Inside the outgoing socket of a solar connector, something springy has to pass 30 A between a plain copper bore and the pin that slides in. That is this part. The port as a whole may have 0.5 milliohm, it must keep its grip at 85 °C for years, and we build 200,000 a year.

From the socket's mouth, the bore is 4.7 mm across for 8 mm, with a 0.2 mm chamfer at the entry, then steps down to 4.2 mm. A plastic lip with a 4.2 mm opening stands 0.3 mm in front of the mouth. The pin is 4.0 mm in diameter with a 1 mm radius on its tip, and it reaches 8 mm in. The part goes in from the front and has to stay put without any other fastener.

Copper would relax at 85 °C, so I use spring-hard beryllium copper strip, 0.2 mm thick, stamped, bowed and curled in a progressive die, then tinned.

A 1 mm rim at the mouth carries ten fingers, each 0.9 mm wide, giving ten parallel paths. The rim is left open at one seam and is 4.74 mm across when free, so it springs against the 4.7 mm bore. At 8 mm long, the band is shut in between the step and the lip.

The fingers bow inward by 0.27 mm and rest their tips on the wall, so current enters each from both ends. The pin pushes each out by about 0.18 mm. On a 7 mm span that gives 48 x 130,000 x 0.0006 x 0.18 / 7³ = 2 N. The crests lie 4.5 mm in, so the pin's full diameter passes them by 2.5 mm. Contact resistance is still to be tested.

CAD program (FreeCAD, mm):

```python
"""Contact band. A split rim at the socket's mouth, with fingers that bow inward onto the pin and rest their tips on the socket's wall."""

from math import cos, radians, sin
import FreeCAD as App
import Part
from FreeCAD import Vector

RECESS_R = 2.35
BAND_T, BAND_L, BAND_RIM, BAND_SPRING = 0.2, 8, 1, 0.02  # spring-hard strip, sprung out against the recess
FINGERS, FINGER_W, FINGER_ROOT, FINGER_CREST, FINGER_BOW = 10, 0.9, 1.5, 4.5, 0.27  # a 4 mm pin bends each 0.18, with about 2 N
BAND_TURN = 360 / (FINGERS + 1)
BAND_R = RECESS_R + BAND_SPRING
BAND_CORNER = BAND_R - FINGER_W / 2 / sin(radians(BAND_TURN / 2))
BAND_FLAT = BAND_CORNER + (BAND_R - BAND_CORNER) * cos(radians(BAND_TURN / 2))


def outline(*points, y):
    corners = [Vector(x, y, z) for x, z in points]
    return Part.Face(Part.makePolygon(corners + corners[:1]))


back = [(0, BAND_FLAT), (-FINGER_ROOT, BAND_FLAT), (-FINGER_CREST, BAND_FLAT - FINGER_BOW), (-BAND_L, BAND_FLAT)]
side = outline(*back, *[(x, z - BAND_T) for x, z in back[::-1]], y=-FINGER_W / 2)
rim = outline((0, BAND_FLAT), (-BAND_RIM, BAND_FLAT), (-BAND_RIM, BAND_FLAT - BAND_T), (0, BAND_FLAT - BAND_T),
              y=-FINGER_W / 2)

finger = side.extrude(Vector(0, FINGER_W, 0))
corner = rim.revolve(Vector(0, -FINGER_W / 2, BAND_FLAT - BAND_CORNER), Vector(1, 0, 0), BAND_TURN)
fingers = [finger.rotated(Vector(0, 0, 0), Vector(1, 0, 0), k * BAND_TURN) for k in range(FINGERS)]
corners = [corner.rotated(Vector(0, 0, 0), Vector(1, 0, 0), k * BAND_TURN) for k in range(FINGERS - 1)]
band = fingers[0].multiFuse(fingers[1:] + corners).removeSplitter()

result = band
Part.show(result)
```
